An operator panel, 251 x 445 x 2 mm and about 2 kg with its gear, needs a housing on the flat side of a mast. From the panel's centre (x across, y up), its M4 screws sit at x ±116, y 0 and ±210; contacts reach 50 mm behind its face, and a clamp frame 212 mm wide sits behind the touchscreen. The mast offers M6 threads at x -70 and 15, y ±190, and a 40 mm cable hole at x -72, y -60. A terminal block with screws 60 mm apart goes inside at y -118, where the mast has M3 threads for them at x ±30, and the housing may stand out 120 mm at most; 150 a year, in dusty halls.

The housing has to hold a panel at the front, bolt on at the back and leave room for wiring. I fold it from one 2 mm DC01 blank as a channel 255 mm wide, with four bends; the open top and bottom are closed by welded plates, 2 mm thick.

The channel is 436 mm long, so it measures 440 mm with its plates, and the 445 mm panel reaches 2.5 mm past each of them. A channel of 446 mm would let dust in: the panel would end 0.5 mm short of each plate, which leaves a slit 217 mm long at the top and another at the bottom. I ask the panel's designer for a foam strip 6 x 2 mm all round the edge of the panel's back. It seals on the lips and on the plates' front edges, and is narrow enough to pass outside the screws. The cable hole gets a membrane grommet that closes round its cables.

It is 98 mm deep. With the foam squeezed to 1 mm, the contacts end 49 mm short of the back's inner face, which leaves room for leads to cross.

The front edges turn inwards as 19 mm lips, on which the panel lies. They leave 217 mm between them, so the 212 mm clamp frame passes. A 2 mm lip is too thin to tap for M4, so it gets six 6 mm pilot holes for weld nuts. The back has four 6.6 mm mounting holes, the 40 mm cable hole and two 3.4 mm holes for the terminal block.

The model, in CadQuery:

```python
"""Control box. x and y as on the panel, z out from the mast."""

import cadquery as cq

BOX_W = 255
BOX_H = 440  # over the end plates, whose front edges the 445 panel covers
BOX_DEEP = 98
BOX_T = 2
BOX_R = 2  # inside the folds
BOX_LIP = 19
BOX_SCREWS = [(x, z) for x in (-70, 15) for z in (-190, 190)]
BOX_CABLE_HOLE, BOX_JUNCTION_Z = (-72, -60, 40), -118
PANEL_SCREWS = [(x, z) for x in (-116, 116) for z in (-210, 0, 210)]
JUNCTION_SCREW = 30
SIDES = (-1, 1)  # left, right
CLEAR = {3: 3.4, 4: 4.5, 5: 5.5, 6: 6.6, 8: 9, 10: 11, 12: 13}
WELD_NUTS = {4: (9, 3.5, 6), 6: (11, 5, 8)}  # DIN 929: flats, height, hole for the pilot

length = BOX_H - 2 * BOX_T
back = cq.Workplane("XY")
front = cq.Workplane("XY", origin=(0, 0, BOX_DEEP))

inside = (
    cq.Workplane("XY", origin=(0, 0, BOX_T))
    .box(BOX_W - 2 * BOX_T, length, BOX_DEEP - 2 * BOX_T, centered=(True, True, False))
    .edges("|Y")
    .fillet(BOX_R)
)
# between the lips
opening = front.rect(BOX_W - 2 * BOX_LIP, length).extrude(-BOX_DEEP / 2)

box = (
    cq.Workplane("XY")
    .box(BOX_W, length, BOX_DEEP, centered=(True, True, False))
    .edges("|Y")
    .fillet(BOX_R + BOX_T)
    .cut(inside)
    .cut(opening)
)

box = (
    box.copyWorkplane(back)
    .pushPoints(BOX_SCREWS)
    .circle(CLEAR[6] / 2)
    .cutBlind(BOX_T)
    .copyWorkplane(back)
    .pushPoints([BOX_CABLE_HOLE[:2]])
    .circle(BOX_CABLE_HOLE[2] / 2)
    .cutBlind(BOX_T)
    .copyWorkplane(front)
    .pushPoints(PANEL_SCREWS)
    .circle(WELD_NUTS[4][2] / 2)
    .cutBlind(-BOX_T)
    .copyWorkplane(back)
    .pushPoints([(s * JUNCTION_SCREW, BOX_JUNCTION_Z) for s in SIDES])
    .circle(CLEAR[3] / 2)
    .cutBlind(BOX_T)
)

result = box
```
